In a robot's base a belt pulley below a hollow reducer must drive the reducer's input, which is on top, while a fixed 26 mm cable tube runs through the middle of both. Distances count from the reducer's input end: its bore is 36 mm and 65.5 mm long, its input flange is 54 mm across with six M4 threads on a 45 mm circle, and the pulley, bored 35 mm and 28 mm long, begins at 84.5 mm. A bush on the cable tube starts at 120.5 mm, and on the other side a fixed flange stands 8.5 mm off. The part turns at up to 3,900 rpm with 4.7 N m, indoors and in the dry; 300 are made each year.

The part has to fit between a still tube of 26 mm and a bore of 36 mm. A bore of 28 mm leaves 1 mm round the tube. Outside, 35.98 mm slides in the reducer, and 34.98 mm carries the pulley. It is turned from C45 and blackened.

- A flange 54 mm across and 4 mm thick takes six M4 screws.
- The wall under the pulley is 3.5 mm. A standard keyway for a 35 mm shaft is 5 mm deep and would cut through, so a low key, 5 × 3 × 20, sits 1.8 mm deep and leaves 1.7 mm.
- The key's side sees 4.7 N m/17.5 mm = 270 N. On 1.8 × 15 mm in the sleeve that is about 10 MPa, and on the 1.2 × 15 mm that stand in the pulley 15 MPa, which is little for either.
- Two circlip grooves, 33 mm across, hold the pulley at both ends without a shoulder, so the sleeve can pass through the reducer.
- It ends at 116.5 mm, clear of the bush.

The part in FreeCAD (millimetres):

```python
"""J1 input sleeve. It is drawn upside down: z = 0 is the reducer's input end, and z runs from there to the pulley. J1_SEAT and J1_BELT_Z are heights above the robot's floor."""

import math

import FreeCAD as App
import Part
from FreeCAD import Vector

LEAD = 0.5  # lead-in chamfer of seats and spigots
FIT = 0.02  # off a shaft that slides into its seat
CLEAR = {3: 3.4, 4: 4.5, 5: 5.5, 6: 6.6}
J1_SEAT = 212  # the reducer's flange lies under this face

# strain wave reducer, high-torque hollow unit 32, 100 to 1, 178 N m, bore 36
OUT_Z, LENGTH, BORE = 25, 65.5, 36
IN_D, IN_PCD, IN_SCREW = 54, 45, 4
LOW = OUT_Z + 1 - LENGTH

# HTD 5M
BELT_WIDTH, RIM, HUB = 15, 1.5, 8
HALF = BELT_WIDTH / 2 + 1 + RIM  # from the belt's middle to the outside of a pulley's rim

J1_BELT_Z = 157
SHAFT_FLANGE = 4
SLEEVE_BORE, SLEEVE_END, SLEEVE_KEY, CIRCLIP = 28, 35, (5, 3, 20), (33, 1.5, 42)


def polar(r, degrees):
    return r * math.cos(math.radians(degrees)), r * math.sin(math.radians(degrees))


def ring(d, count, start=0):
    return [polar(d / 2, start + 360 * k / count) for k in range(count)]


def turned(points):
    """A section of points in the XZ plane, turned about z."""
    face = Part.Face(Part.makePolygon(points + points[:1]))
    return face.revolve(Vector(0, 0, 0), Vector(0, 0, 1), 360)


def broken(profile):
    """A section whose corners (r, z, c) are chamfered by c."""
    points = []
    for before, here, after in zip(profile[-1:] + profile, profile, profile[1:] + profile[:1]):
        p = Vector(here[0], 0, here[1])
        if len(here) > 2:
            for q in (before, after):
                points.append(p + (Vector(q[0], 0, q[1]) - p).normalize() * here[2])
        else:
            points.append(p)
    return points


PULLEY_L = 2 * HALF + HUB
SLEEVE_KEY_SUNK = 1.8


def key_shape(key, r, z):
    """A key whose floor looks along x at r; its length runs along the shaft, with its middle at z."""
    w, s = key[0] / 2, (key[2] - key[0]) / 2
    a, b = Vector(r, -w, z - s), Vector(r, w, z - s)
    c, d = Vector(r, w, z + s), Vector(r, -w, z + s)
    edges = [
        Part.Arc(a, Vector(r, 0, z - s - w), b).toShape(),
        Part.LineSegment(b, c).toShape(),
        Part.Arc(c, Vector(r, 0, z + s + w), d).toShape(),
        Part.LineSegment(d, a).toShape(),
    ]
    return Part.Face(Part.Wire(edges)).extrude(Vector(key[1], 0, 0))


SLEEVE_SEAT = J1_SEAT - LOW - J1_BELT_Z - HALF  # from the reducer's input end to the pulley
SLEEVE_CLIPS = SLEEVE_SEAT - CIRCLIP[1], SLEEVE_SEAT + PULLEY_L


def sleeve_section():
    land, r, end = (BORE - FIT) / 2, (SLEEVE_END - FIT) / 2, SLEEVE_CLIPS[1] + 4
    grooves = []
    for z in SLEEVE_CLIPS:
        low, high = z - 0.05, z + CIRCLIP[1] + 0.05
        grooves += [(r, low), (CIRCLIP[0] / 2, low), (CIRCLIP[0] / 2, high), (r, high)]
    return broken([
        (SLEEVE_BORE / 2, -SHAFT_FLANGE, LEAD),
        (IN_D / 2, -SHAFT_FLANGE, LEAD),
        (IN_D / 2, 0, LEAD),
        (land, 0),
        (land, LENGTH),
        (r, LENGTH + 1),
        *grooves,
        (r, end, LEAD),
        (SLEEVE_BORE / 2, end, LEAD),
    ])


sleeve = turned(sleeve_section())
keyway = key_shape(SLEEVE_KEY, SLEEVE_END / 2 - SLEEVE_KEY_SUNK, SLEEVE_SEAT + PULLEY_L / 2)
screw_holes = [
    Part.makeCylinder(CLEAR[IN_SCREW] / 2, SHAFT_FLANGE + 2, Vector(x, y, -SHAFT_FLANGE - 1))
    for x, y in ring(IN_PCD, 6)
]

result = sleeve.cut([keyway] + screw_holes).removeSplitter()
Part.show(result)
```
